Each gripper jaw needs a slide that turns the pinion's motion into 47.5 mm of travel and carries a finger. The finger grips with 100 N at z 77, y 0. A stall at the motor's peak torque puts 350 N there, which the slide must also bear.

Datum: the pinion's axis, at the carriages' top face, jaw closed; x is the opening direction, z forward.

- Pinion: module 1, 20 teeth, 20 degrees, z 0 to 6.
- Two guide carriages, 22.5 x 17 mm, at x −36.25 and −11.25, y 21. Each has four M2 threads, 2.8 deep, on 8 x 12. Their sides at y 29.5 are the reference for the mesh.
- Stop: a frame ear with its face at x 51, from y −13.5 to 13.5, up to z 3.
- Finger: starts at z 7.5. Its slot spans x 12 to 20.2, y −14.2 to 29.7, and ends at z 19.6. Its mouth has a 0.6 mm chamfer on both x faces. Two M3 screws cross it at y ±9.5, z 12.5.

Indoor use; 480 a year.

The grip acts far ahead of the rack: 100 N x 74 mm is 7.4 Nm of tilt. The two carriages, 25 mm apart, take it as a pair of about 300 N forces. In a stall these rise to about 1040 N.

The bar is 7 mm thick, with eight M2 screws. A lip hooks over the carriages' sides and so sets the mesh. The rack is 54 mm long. Its end face meets the ear after 47.5 mm and stops the jaw.

A tongue 8 mm thick fills the finger's slot. It can join the bar only on the guide's side, so the grip also twists it. A 3 mm haunch therefore lengthens its neck to 24.5 mm, and passes 1 mm over the ear and 1 mm from the pinion. Plain bending there is 6.9 Nm / 261 mm³ = 26 MPa. At the 1 mm fillet I estimate 140 MPa, still to be tested. A stall's 350 N raises these to 92 and 490 MPa. Even 7075-T6 yields at about 470 to 500 MPa, so the fillet has no margin in a stall: a slide must bear 350 N at z 77 without lasting set before the series is milled.

That calls for 7075-T6, milled from both sides before the teeth are cut. Hard anodising protects the teeth. Round the outer carriage's screws the bar is hollowed to a 1.5 mm skin.

The part in build123d (millimetres):

```python
"""Rack slider. The brief's datum lies at z = 101 here."""

import math
from functools import cache
from build123d import *

CLEAR = {2: 2.4, 2.2: 2.6, 3: 3.4, 4: 4.5, 5: 5.5, 6: 6.6}
COUNTERBORE = {2: 4.3, 2.2: 4.6, 3: 6, 4: 7.4, 5: 10}
SMALL = (56, 44)
POCKET_R = 3.2
FLANGE_FACE = 40
CUP_WEB = 4
GRIP_REAR = FLANGE_FACE + CUP_WEB
GRIP_FRONT = GRIP_REAR + SMALL[1]
FRAME_W = 102
FRAME_T = 5
FRAME_FLOOR = GRIP_FRONT + FRAME_T
GUIDE_Y = 21
CARRIAGE_W = 17
CARRIAGE_H = 8
CARRIAGE_HOLES = (8, 12)
CARRIAGE_PITCH = 25
LIP_T = 1.5
STROKE, MODULE, TEETH, BACKLASH = 47.5, 1, 20, 0.08
PINION_R = MODULE * TEETH / 2
SLIDER_BACK = FRAME_FLOOR + CARRIAGE_H
SLIDER_T, SLIDER_STEP, SLIDER_END, SLIDER_GRIP, PINCH = 7, 15.5, 25, 4, 0.5
SLIDER_TOP = GUIDE_Y + CARRIAGE_W / 2
SLIDER_SKIN, SLIDER_LAND, SLIDER_CORNER = 1.5, 3.2, 1.6  # the hollow round the outer carriage's screws
TONGUE_X, TONGUE_T, TONGUE_BOTTOM, TONGUE_FRONT, TONGUE_SCREWS, TONGUE_FILLET = 12, 8, -14, 120.4, (113.5, 9.5), 1
HAUNCH_T, HAUNCH_STEP, HAUNCH_END = 3, 12.5, 5  # it backs the tongue, stands clear of the pinion and passes over the frame's ear
FINGER_BACK = SLIDER_BACK + SLIDER_T + 0.5
X = Vector(1, 0, 0)
Z = Vector(0, 0, 1)
UP = (Align.CENTER, Align.CENTER, Align.MIN)
CUT = Mode.SUBTRACT


def corners(size, centre=(0, 0)):
    return [(centre[0] + i * size[0] / 2, centre[1] + j * size[1] / 2) for i in (-1, 1) for j in (-1, 1)]


def aimed(spots, into, depth=0):
    return [Plane(Vector(s) + into * depth, z_dir=into).location for s in spots]


def drill(spots, into, diameter, depth):
    with Locations(*aimed(spots, into)):
        Cylinder(diameter / 2, depth, align=UP, mode=CUT)


def counterbore(spots, into, size, depth, grip, mouth=None):
    drill(spots, into, CLEAR[size], depth)
    drill(spots, into, mouth or COUNTERBORE[size], depth - grip)


def side(y):
    """The upright plane at y, seen from the near side; it extrudes toward -y."""
    return Plane.XZ.offset(-y)


def span(x0, x1, y0, y1, radius=0, mode=Mode.ADD):
    with Locations(((x0 + x1) / 2, (y0 + y1) / 2)):
        if radius:
            RectangleRounded(abs(x1 - x0), abs(y1 - y0), radius, mode=mode)
        else:
            Rectangle(abs(x1 - x0), abs(y1 - y0), mode=mode)


def block(x0, x1, y0, y1, z0, z1, mode=Mode.ADD):
    with Locations(((x0 + x1) / 2, (y0 + y1) / 2, (z0 + z1) / 2)):
        Box(abs(x1 - x0), abs(y1 - y0), abs(z1 - z0), mode=mode)


def outline(*points, mode=Mode.ADD):
    turns = sum(a[0] * b[1] - a[1] * b[0] for a, b in zip(points, points[1:] + points[:1]))
    Polygon(*(points if turns > 0 else points[::-1]), align=None, mode=mode)


def nearest(sketch, *points):
    return [sketch.vertices().sort_by_distance(p)[0] for p in points]


def round_corners(sketch, radius):
    """A pocket's outline as a cutter of that radius leaves it."""
    return Sketch([offset(offset(face, -radius, mode=Mode.PRIVATE), radius, mode=Mode.PRIVATE).face() for face in sketch.faces()])


CARRIAGES = [((s * CARRIAGE_PITCH - STROKE) / 2, GUIDE_Y) for s in (-1, 1)]


def carriage_screws(z):
    return [(*c, z) for centre in CARRIAGES for c in corners(CARRIAGE_HOLES, centre)]


def finger_screws(x):
    return [(x, s * TONGUE_SCREWS[1], TONGUE_SCREWS[0]) for s in (-1, 1)]


RACK_GAPS = [-k * math.pi * MODULE for k in range(-1, 17)]


@cache
def slider_blank():
    start, end, tips, front = PINCH - FRAME_W / 2, FRAME_W / 2 - STROKE, PINION_R - MODULE, SLIDER_BACK + SLIDER_T
    with BuildPart() as part:
        with BuildSketch(Plane.XY.offset(SLIDER_BACK)) as bar:
            outline((start, tips), (end, tips), (end, SLIDER_STEP), (SLIDER_END, SLIDER_STEP), (SLIDER_END, SLIDER_TOP), (start, SLIDER_TOP))
            fillet(nearest(bar, (end, SLIDER_STEP), (SLIDER_END, SLIDER_TOP)), 1.6)
        extrude(amount=SLIDER_T)
        toe, heel = TONGUE_X - TONGUE_FILLET, TONGUE_X + TONGUE_T + TONGUE_FILLET
        with BuildSketch(Plane.XY.offset(front - HAUNCH_T)) as haunch:
            outline((0, tips), (end, tips), (end, HAUNCH_STEP), (toe, HAUNCH_STEP), (toe, HAUNCH_END), (heel, HAUNCH_END), (heel, SLIDER_STEP), (SLIDER_END, SLIDER_STEP), (SLIDER_END, GUIDE_Y), (0, GUIDE_Y))
            fillet(nearest(haunch, (end, HAUNCH_STEP)), SLIDER_CORNER)
            fillet(nearest(haunch, (toe, HAUNCH_STEP), (heel, SLIDER_STEP)), POCKET_R)
        extrude(amount=HAUNCH_T)
        block(start, end, SLIDER_TOP, SLIDER_TOP + LIP_T, SLIDER_BACK - LIP_T, front)
        block(TONGUE_X, TONGUE_X + TONGUE_T, TONGUE_BOTTOM, SLIDER_TOP, FINGER_BACK, TONGUE_FRONT)
        with BuildSketch(side(SLIDER_TOP)):  # the neck, with a fillet at each side of its root
            span(toe, heel, front, front + TONGUE_FILLET)
            with Locations(*[(x, front + TONGUE_FILLET) for x in (toe, heel)]):
                Circle(TONGUE_FILLET, mode=CUT)
        extrude(amount=SLIDER_TOP - HAUNCH_END)
        (outer, _), (inner, _), (pitch, rows) = *CARRIAGES, CARRIAGE_HOLES
        with BuildSketch(mode=Mode.PRIVATE) as hollow:  # toward the tongue, where the bar is bent most, it stays solid
            span(start + SLIDER_SKIN, inner - pitch / 2 - SLIDER_LAND, GUIDE_Y - rows / 2 - 1, GUIDE_Y + rows / 2 + 1)
            with Locations(*[(outer, GUIDE_Y + s * rows / 2) for s in (-1, 1)]):
                SlotCenterToCenter(pitch, 2 * SLIDER_LAND, mode=CUT)
        extrude(Plane.XY.offset(SLIDER_BACK) * round_corners(hollow.sketch, SLIDER_CORNER), amount=SLIDER_T - SLIDER_SKIN, mode=CUT)
        counterbore(carriage_screws(front), -Z, 2, SLIDER_T, SLIDER_GRIP)
        drill(finger_screws(TONGUE_X), X, CLEAR[3], TONGUE_T)
    return part.part


@cache
def make_rack_slider():
    slope, half = math.tan(math.radians(20)), math.pi * MODULE / 4 + BACKLASH / 2
    gap = [(s * (half - y * slope), PINION_R + y) for s, y in ((-1, -1.5 * MODULE), (1, -1.5 * MODULE), (1, 1.25 * MODULE), (-1, 1.25 * MODULE))]
    with BuildPart() as part:
        add(slider_blank())
        with BuildSketch(Plane.XY.offset(SLIDER_BACK)):
            with Locations(*[(x, 0) for x in RACK_GAPS]):
                outline(*gap)
        extrude(amount=SLIDER_T, mode=CUT)
    return part.part


result = make_rack_slider()
```
